The middle layer of a diaphragm pump forms the air chamber and one side of both flap valves. Take its lower face, at the pump's centre, as datum. A port plate of 17 x 21 mm lies below; between them goes a rubber sheet 11.6 x 8 x 0.5 mm, centred at y 2.7, with flaps 2.6 mm wide at x ±2.5 running from y 0.3 to 3.3 in windows that end at y 5.1. The flap at x +2.5 opens upward, about 0.6 mm at its tip; the other seals upward against this part. Above lies a diaphragm with a 1.0 mm rim, 17 x 21 mm with round ends, to be squeezed by a quarter against the frame; its free oval is 12 x 16 mm, and its 7 x 11 mm middle dips 1.02 mm below the rim's seat. Four 1.6 mm screws pass at (±6.4, ±8.3). Air reaches 20 kPa; 10,000 a year.

Both rubbers must be squeezed by a set amount, so the plate carries its own hard stops. It is moulded in ABS, which keeps such flat seats true.

The plate is 3.7 mm thick. Four corner pads stand 0.76 mm above it and meet the frame, squeezing the 1.0 mm rim by 24 %. The chamber is 1.5 mm deep with walls sloping 35°, which leaves 0.48 mm under the diaphragm's middle and little dead space.

Underneath, a recess as deep as the flap sheet lets the plates meet. Only a bead round each window, 0.4 mm wide and 0.12 mm high, squeezes the sheet, again by 24 %. The inlet flap has a pocket 0.7 mm deep to lift into. Its air goes on through a 1.4 mm hole at y 4.2, beyond the flap's tip, so the open flap cannot cover it. The outlet flap seats on a 1.4 mm hole at y 2.

The model, in CadQuery:

```python
"""Chamber plate. z = 0 is the face on the port head; four pads set the diaphragm's squeeze"""

import cadquery as cq

RIB_DRAFT = 0.6
BARB_BORE = 1.4
PUMP_W = 17
PUMP_L = 21
PUMP_SCREWS = [(x, y) for x in (-6.4, 6.4) for y in (-8.3, 8.3)]
OVAL = (16, 12)
RIM_T = 1
FLAP_T = 0.5
SQUEEZE = 0.12
CHAMBER_H = 1.5
PLATE_T = 3.2
FLAP_X, FLAP_Y, FLAP_W, FLAP_L, FLAP_SLOT, FLAP_LIFT = 2.5, 2, 2.6, 3, 0.6, 0.7  # the flaps ring at twice the stroke rate or more
EXIT_Y, WINDOW_L, FLAP_BEAD = 4.2, 4.8, 0.4  # the way out lies beyond the flap's tip
SHEET_W = 11.6
SHEET_L = 8
RIM_GAP = RIM_T - 2 * SQUEEZE
FLAP_ROOT = FLAP_Y + FLAP_W / 2 - FLAP_L
WINDOW_W = FLAP_W + 2 * FLAP_SLOT
SHEET_Y = FLAP_ROOT + WINDOW_L / 2
HEAD_PORTS = [(FLAP_X, FLAP_Y), (-FLAP_X, EXIT_Y)]  # inlet seat, and the way out from the outlet flap


def rounded_block(x, z, width, length, height, radius):
    """A block with rounded corners, centred on the flap sheet in y."""
    return (
        cq.Workplane("XY", origin=(x, SHEET_Y, z))
        .rect(width, length)
        .extrude(height)
        .edges("|Z")
        .fillet(radius)
    )


def flap_pocket(x, z, depth):
    """Room for a flap to lift, and for the air to pass its tip."""
    return rounded_block(x, z, WINDOW_W, WINDOW_L, depth, 0.5)


def sheet_recess():
    """It is as deep as the flap sheet; only a narrow bead round each window squeezes the rubber."""
    recess = rounded_block(0, 0, SHEET_W + 0.4, SHEET_L + 0.4, FLAP_T, 1.2)
    z = FLAP_T - SQUEEZE
    bead = rounded_block(
        0, z, 2 * FLAP_X + WINDOW_W + 4 * FLAP_BEAD, WINDOW_L + 4 * FLAP_BEAD, SQUEEZE, 0.5 + FLAP_BEAD
    )
    for x in (-FLAP_X, FLAP_X):
        bead = bead.cut(rounded_block(x, z, WINDOW_W + 2 * FLAP_BEAD, WINDOW_L + 2 * FLAP_BEAD, SQUEEZE, 0.5))
    return recess.cut(bead).union(flap_pocket(FLAP_X, FLAP_T, FLAP_LIFT))


top = FLAP_T + PLATE_T
outline = cq.Sketch().rect(PUMP_W, PUMP_L).vertices().fillet(1)
plate = cq.Workplane("XY").placeSketch(outline).extrude(top, taper=RIB_DRAFT)

pads = (
    cq.Workplane("XY", origin=(0, 0, top))
    .pushPoints(PUMP_SCREWS)
    .circle(2)
    .extrude(RIM_GAP)
    .cut(
        cq.Workplane("XY", origin=(0, 0, top))
        .slot2D(PUMP_L + 0.6, PUMP_W + 0.6, 90)
        .extrude(RIM_GAP)
    )
)
chamber = cq.Workplane("XY", origin=(0, 0, top)).slot2D(*OVAL, 90).extrude(-CHAMBER_H, taper=35)

result = (
    plate.union(pads)
    .cut(chamber)
    .cut(sheet_recess())
    .copyWorkplane(cq.Workplane("XY", origin=(0, 0, top + RIM_GAP)))
    .pushPoints(PUMP_SCREWS)
    .hole(1.8)
    .pushPoints([(-x, y) for x, y in HEAD_PORTS])  # outlet seat, and the way in from the inlet flap
    .hole(BARB_BORE)
)
```
